Behind this plain cover, low on a robot's back, lie wiring and battery leads that fitters must reach. It closes an opening 236.6 mm wide between the trunk's side covers and lies flush with them.

Its upper screws go into a row of seven M3 threads, 31 mm apart, in a metal lip 2.5 mm behind the surface. The cover above takes the second, fourth and sixth of them, and both covers meet along that row. Below, 99 mm under the row, the belly cover offers two bosses for tapping screws, 60 mm to each side and also set back by 2.5 mm. Between them the belly's skin rises as a tongue 103.4 mm wide, to 98.3 mm under the row. The opening ends 106.3 mm under it. Thirty a year, indoors.

Nothing here carries load, so a 2.5 mm ASA print will do, filled and painted to match the covers round it. That thickness is also the set-back of lip and bosses, which brings the surface flush.

Two covers have to share one row of threads. I step the upper edge by 5 mm up and down, so that a tongue rises round each of this cover's four threads and leaves the other three to its neighbour. The edges interlock with a 0.3 mm seam, and either cover comes off alone.

The panel is 236 mm wide and reaches 106 mm below the row, with lower corners of 20 mm radius. Its foot is cut out in the middle for the belly's tongue. Two tapping screws hold it beside that cut-out, so six screws open the back.

The model, in CadQuery:

```python
"""Back panel. Origin on the floor under the robot's middle; x points backward and z up. The row of threads is at z = 1034, the cover's outside at x = 97."""

import math
import cadquery as cq

CLEAR = {2: 2.4, 2.5: 2.9, 3: 3.4, 4: 4.5, 5: 5.5, 6: 6.6, 8: 9}
PELVIS_X = 72
PELVIS_Y = 57
TORSO_X, TORSO_Y, TORSO_BOTTOM, TORSO_TOP, TORSO_CORNER = 97, 138, 853.5, 1208, 24
TORSO_SIDE = [(PELVIS_X, TORSO_BOTTOM), (TORSO_X, 922), (TORSO_X, 1168), (58, TORSO_TOP)]  # half depth, z
TORSO_FRONT = [(PELVIS_Y, TORSO_BOTTOM), (TORSO_Y, 940), (TORSO_Y, 1166), (70, TORSO_TOP)]  # half width, z
SKIN = 2.5
SEAM = 0.3
PANEL_Y = 118
BACK_SEAM_Z = 1034


def eased(rows, z, blend=8):
    """The half size at a height, along a polyline whose corners are eased over +-blend."""
    slopes = [(b[0] - a[0]) / (b[1] - a[1]) for a, b in zip(rows, rows[1:])]
    ramp = lambda t: 0 if t < -blend else t if t > blend else (t + blend) ** 2 / (4 * blend)
    return rows[0][0] + slopes[0] * (z - rows[0][1]) + sum((q - p) * ramp(z - row[1]) for p, q, row in zip(slopes, slopes[1:], rows[1:]))


def torso_section(z, inset):
    x, y = [eased(rows, z) - inset * math.hypot(1, eased(rows, z + 0.5) - eased(rows, z - 0.5)) for rows in (TORSO_SIDE, TORSO_FRONT)]
    r = TORSO_CORNER - inset
    k = r * (1 - math.sqrt(0.5))
    return (
        cq.Workplane("XY", origin=(0, 0, z))
        .moveTo(x, y - r)
        .threePointArc((x - k, y - k), (x - r, y))
        .lineTo(r - x, y)
        .threePointArc((k - x, y - k), (-x, y - r))
        .lineTo(-x, r - y)
        .threePointArc((k - x, k - y), (r - x, -y))
        .lineTo(x - r, -y)
        .threePointArc((x - k, k - y), (x, r - y))
        .close()
        .val()
    )


def torso_skin(inset=0):
    """The torso's body over the panel's heights: eased up to z = 948, straight above."""
    lower = cq.Solid.makeLoft([torso_section(z, inset) for z in (914, 921, 928, 934, 941, 948)])
    upper = cq.Solid.extrudeLinear(torso_section(948, inset), [], cq.Vector(0, 0, 1158 - 948))
    return cq.Workplane(obj=lower).union(cq.Workplane(obj=upper))


BACK_PITCH = 31
PANEL_X, PANEL_DEPTH = 80, 30
PANEL_BOTTOM = 928
PANEL_TOP = BACK_SEAM_Z + 5 - SEAM / 2

panel = (
    cq.Workplane("XY", origin=(PANEL_X, 0, PANEL_BOTTOM))
    .box(PANEL_DEPTH, 2 * PANEL_Y, PANEL_TOP - PANEL_BOTTOM, centered=(False, True, False))
    .edges("|X and <Z")
    .fillet(20)
)

# Behind, a tongue of the belly rises into its hem.
tongue = cq.Workplane("XY", origin=(PANEL_X, 0, PANEL_BOTTOM)).box(PANEL_DEPTH, 104, 8, centered=(False, True, False))
panel = (
    panel.cut(tongue)
    .edges("|X")
    .edges(cq.selectors.BoxSelector((PANEL_X - 1, -53, 927), (PANEL_X + PANEL_DEPTH + 1, 53, 937)))
    .fillet(2)
)

# The back's two panels interlock, each with a tongue for every other screw.
notches = (
    cq.Workplane("YZ", origin=(PANEL_X, 0, PANEL_TOP))
    .rarray(2 * BACK_PITCH, 1, 3, 1)
    .rect(BACK_PITCH + SEAM, 20)
    .extrude(PANEL_DEPTH)
)
panel = panel.cut(notches)

back_holes = (
    cq.Workplane("YZ", origin=(TORSO_X - 4, 0, 0))
    .pushPoints([(BACK_PITCH * k, BACK_SEAM_Z) for k in (-3, -1, 1, 3)])
    .circle(CLEAR[3] / 2)
    .extrude(5)
)
hem_holes = (
    cq.Workplane("YZ", origin=(TORSO_X - 4, 0, 0))
    .pushPoints([(y, 935) for y in (-60, 60)])
    .circle(3.2 / 2)
    .extrude(5)
)

result = panel.intersect(torso_skin()).cut(torso_skin(SKIN)).cut(back_holes).cut(hem_holes)
```
